- Case of a small gearmotor that is also a frame member in a 15 mm block system; outside 30 x 30 x 60 mm.
- Datum: output axis, z from the open end.
- Cap: plate 28.1 mm square, 1.5 thick, with two notches in its -x edge at y = ±7.5, 6 wide and in to x = -11.9, which let the pins pass; four 6 mm wide barbs at x = ±4.2, tips at y = ±13.9, catching at z = 4.9.
- Circuit board: back at z = 6.6, ears out to y = ±13.3; plugs push it inward.
- Motor: 24.2 mm round, flats at x = ±9.15, from z = 8.5. Gearbox: 23.2 mm round, z = 40.3 to 55.8, then a 22.4 mm flange up to the end wall at z = 58.4. Two lugs, 8.1 wide, reach y = ±13 at z = 45 to 51 and must not turn under 0.2 N m. A 12 mm bearing nose leaves through the far end.
- System pins (4.25 mm head, 2.8 neck) enter the -x face at y = ±7.5 over the full length, and top and bottom at x = ±7.5 over the last 40 mm.
- The +x face joins a block's 4.2 mm groove at mid-height.
- 10 N on top; indoors; 20,000 a year.

The case must hold a gearbox in line and grip pins on three faces. I mould it in ABS, which shrinks little, with 1.4 mm walls and a 1.6 mm end wall.

Each groove is 2.9 mm deep, so a rib stands behind it inside and leaves about 0.9 mm of wall. The ribs at top and bottom do a second job: the gearbox lugs fit between them with about 0.1 mm a side, and pass on the 0.2 N m.

Over 40 mm, a 0.6° draft would open a groove by 0.84 mm and the pins would fall loose. The draft restarts every 3.75 mm or less instead, which keeps the bore within 4.165 to 4.235 mm. Each restart is an undercut of 0.035 mm a side (1.7 %), which strips off the core as it is pulled.

On +x stands a rail 50 mm long with a 4.25 mm head, slit so that it springs in the block's groove. The end wall has a 12.16 mm hole that centres the nose. Four windows catch the cap's barbs, and two ledges at z = 6.8 back the board's ears.

CAD program (build123d, mm):

```python
"""Motor housing. The rail is on +x, two through grooves on -x, and two stopped grooves each in deck and underside."""

from math import ceil, radians, tan
from build123d import *

UP = (Align.CENTER, Align.CENTER, Align.MIN)
DRAFT = 0.6
GRID = 15
HALF = GRID / 2
EDGE = 0.2
GROOVE_D = 4.2
WAIST_PITCH, WAIST_RAMP = GRID / 4, 0.4
GROOVE_IN = 2.1  # from the face to the groove's middle
GROOVE_MOUTH = 3
FLAT_DEEP = 2.9
PIN_D = 4.25  # the head is tight in the groove: a pin or rail slides at 25 to 35 N
PIN_NECK = 2.8
PIN_HIGH = 2.8
PIN_LONG = 4
LEAD_IN = 0.4
VEE_TIP, VEE_ROOT, VEE_FLOOR = 2.4, 0.8, 0.4  # the slit that makes the rail springy
MOTOR_W, MOTOR_L = 2 * GRID, 4 * GRID
PLAY = 0.2
WALL, END_WALL, RIM = 1.4, 1.6, 0.9
FLOOR_R = END_WALL / 2  # where walls and ribs meet the end wall
CAP_T = 1.5
CAP_CORNER = 0.4
DECK_GROOVE_L = 40
RIB_W, RIB_DEEP, RIB_R = 6, 3.8, 1.4  # the wall behind a groove
RAIL_L = 50
WINDOW_X, WINDOW_W, WINDOW_AT, WINDOW_L = 4.7, 7.6, 3.3, 2.7
SILL_DEEP, SILL_TO = 0.5, 4.9  # the barbs catch on a sill inside each window
NOTCH_DEEP = 3.1
BOARD_FACE, BOARD_T = 5.6, 1
BOARD_EAR = 7.7
LEDGE_W, LEDGE_FROM = 1.2, 12.2  # back the board's ears when a plug is pushed in
SPIGOT_PLAY = 0.08
NOSE_D = 12  # the gearbox's bearing nose, which keeps the bearing's oil off the housing


def lean(height, angle=DRAFT):
    """What a drafted wall moves sideways over that height."""
    return height * tan(radians(angle))


def turned(*points):
    """Half section in the XZ plane, from (radius, height) points."""
    with BuildSketch(Plane.XZ) as section:
        Polygon(*points, align=None)
    return section.sketch


def mouth_section():
    """The slot between a groove's broken lips."""
    with BuildSketch() as section:
        Rectangle(GROOVE_MOUTH, 2 * GROOVE_IN)
        Trapezoid(GROOVE_MOUTH + 4 * EDGE, 2 * EDGE, 45, rotation=180)
    return section.sketch


def long_groove(place, tip, ends, flat=False):
    """A groove along the place's z, whose cores reach from each of its open ends to the tip."""
    swing = lean(WAIST_PITCH - WAIST_RAMP) / 2
    rows = [(tip, -swing)]
    for end in ends:
        steps = ceil(abs(end - tip) / WAIST_PITCH)
        waists = [tip + (end - tip) * n / steps for n in range(1, steps)]
        ramp = WAIST_RAMP if end > tip else -WAIST_RAMP
        rows += [*[(z, swing) for z in (*waists, end)], *[(z + ramp, -swing) for z in waists]]
    rows.sort()
    low, high = rows[0][0], rows[-1][0]
    with BuildPart() as groove:
        revolve(Pos(0, -GROOVE_IN) * turned((0, low), *[(GROOVE_D / 2 + ease, z) for z, ease in rows], (0, high)), Axis((0, -GROOVE_IN, 0), (0, 0, 1)))
        if flat:
            with BuildSketch(Plane.YZ):
                Polygon((1, high), *[(-FLAT_DEEP - ease, z) for z, ease in rows[::-1]], (1, low), align=None)
            extrude(amount=GROOVE_D, both=True, mode=Mode.INTERSECT)
        extrude(Pos(0, 0, low) * mouth_section(), high - low, dir=(0, 0, 1))
    return place * groove.part


def system_pin(place, length=PIN_LONG, slit=False, high=PIN_HIGH):
    """The pin or rail that slides in a groove, along z. It stands on the place's x, toward its +y."""
    with BuildPart() as pin:
        with BuildSketch():
            with Locations((0, GROOVE_IN)):
                Circle(PIN_D / 2)
            Rectangle(PIN_NECK, GROOVE_IN, align=(Align.CENTER, Align.MIN))
            Rectangle(2 * PIN_D, high, align=(Align.CENTER, Align.MIN), mode=Mode.INTERSECT)
            if slit:
                Polygon((-VEE_ROOT / 2, VEE_FLOOR), (VEE_ROOT / 2, VEE_FLOOR), (VEE_TIP / 2, high), (-VEE_TIP / 2, high), align=None, mode=Mode.SUBTRACT)
        extrude(amount=length / 2, both=True)
        with BuildSketch(Plane.XZ) as ends:
            Rectangle(PIN_D + 0.2, length)
            chamfer(ends.vertices(), LEAD_IN + 0.1)
        extrude(amount=-high, mode=Mode.INTERSECT)
    return place * pin.part


def on_face(angle, out, along=0, z=0):
    """A place on the face that looks toward that angle, so far out from the z axis."""
    return Rot(0, 0, angle - 90) * Pos(along, out, z)


def rib_section(place, grow):
    with BuildSketch() as section:
        RectangleRounded(RIB_W + 2 * grow, 2 * (RIB_DEEP + grow), RIB_R + grow)
    return place * section.sketch


def square_section(half, z, corner):
    with BuildSketch(Plane.XY.offset(z)) as section:
        RectangleRounded(2 * half, 2 * half, corner)
    return section.sketch


def housing_rib(place, start, floor):
    """The wall behind a groove, with its rounded foot on the end wall."""
    with BuildPart() as rib:
        loft([rib_section(Pos(0, 0, z), lean(z - start)) for z in (start, floor)])
        foot = rib.faces().sort_by(Axis.Z)[-1].edges()
        extrude(rib_section(Pos(0, 0, floor), 3 * FLOOR_R), END_WALL / 2)
        fillet([rib.edges().sort_by_distance(edge.center())[0] for edge in foot], FLOOR_R)
    return place * rib.part


def make_housing_room():
    """The inside of the housing, between the walls behind its grooves."""
    floor, side = MOTOR_L - END_WALL, MOTOR_W / 2
    with BuildPart() as room:
        loft([square_section(side - WALL, CAP_T, 0.7), square_section(side - WALL - lean(floor - CAP_T), floor, FLOOR_R + 0.1)])
        fillet(room.faces().sort_by(Axis.Z)[-1].edges(), FLOOR_R)
        for angle, start in ((180, CAP_T), (90, MOTOR_L - DECK_GROOVE_L - RIM), (270, MOTOR_L - DECK_GROOVE_L - RIM)):
            for along in (-HALF, HALF):
                add(housing_rib(on_face(angle, side, along), start, floor), mode=Mode.SUBTRACT)
        with BuildSketch(Plane.XY.offset(MOTOR_L - DECK_GROOVE_L)):
            with Locations((BOARD_EAR + LEDGE_W / 2, side), (BOARD_EAR + LEDGE_W / 2, -side)):
                Rectangle(LEDGE_W + 0.2, 2 * (side - LEDGE_FROM) + 0.2)
        extrude(amount=BOARD_FACE + BOARD_T + PLAY + DECK_GROOVE_L - MOTOR_L, taper=DRAFT, mode=Mode.SUBTRACT)
        extrude(square_section(side - RIM, 0, CAP_CORNER), CAP_T)
        pilot = NOSE_D / 2 + SPIGOT_PLAY
        revolve(turned((0, floor), (pilot + LEAD_IN, floor), (pilot, floor + LEAD_IN), (pilot, MOTOR_L), (0, MOTOR_L)), Axis.Z)
    return room.part


side = MOTOR_W / 2
with BuildPart() as housing:
    with BuildSketch():
        Polygon((-side, -side), (side - lean(HALF), -side), (side, -HALF), (side, HALF), (side - lean(HALF), side), (-side, side), align=None)  # the rail's face has draft
    extrude(amount=MOTOR_L)
    chamfer([edge for edge in housing.edges() if abs(abs(edge.center().Y) - HALF) > 0.1], EDGE)
    add(make_housing_room(), mode=Mode.SUBTRACT)
    for angle, tip, ends in ((180, MOTOR_L / 2, (0, MOTOR_L)), (90, MOTOR_L - DECK_GROOVE_L, (MOTOR_L,)), (270, MOTOR_L - DECK_GROOVE_L, (MOTOR_L,))):
        for along in (-HALF, HALF):
            add(long_groove(on_face(angle, side, along), tip, ends, flat=True), mode=Mode.SUBTRACT)
    with Locations((-side, HALF, 0), (-side, -HALF, 0)):
        Box(2 * NOTCH_DEEP, RIB_W, CAP_T, align=UP, mode=Mode.SUBTRACT)
    add(system_pin(on_face(0, side, z=MOTOR_L / 2), RAIL_L, slit=True))
    with Locations((0, 0, WINDOW_AT)), GridLocations(2 * WINDOW_X, MOTOR_W, 2, 2):
        Box(WINDOW_W, 2 * SILL_DEEP, WINDOW_L, align=UP, mode=Mode.SUBTRACT)
    with Locations((0, 0, SILL_TO)), GridLocations(2 * WINDOW_X, MOTOR_W, 2, 2):
        Box(WINDOW_W, 4 * WALL, WINDOW_AT + WINDOW_L - SILL_TO, align=UP, mode=Mode.SUBTRACT)
    decks = [face for face in housing.faces().filter_by(Plane.XZ) if face.inner_wires()]
    chamfer([edge for deck in decks for window in deck.inner_wires() for edge in window.edges()], EDGE)

result = housing.part
```
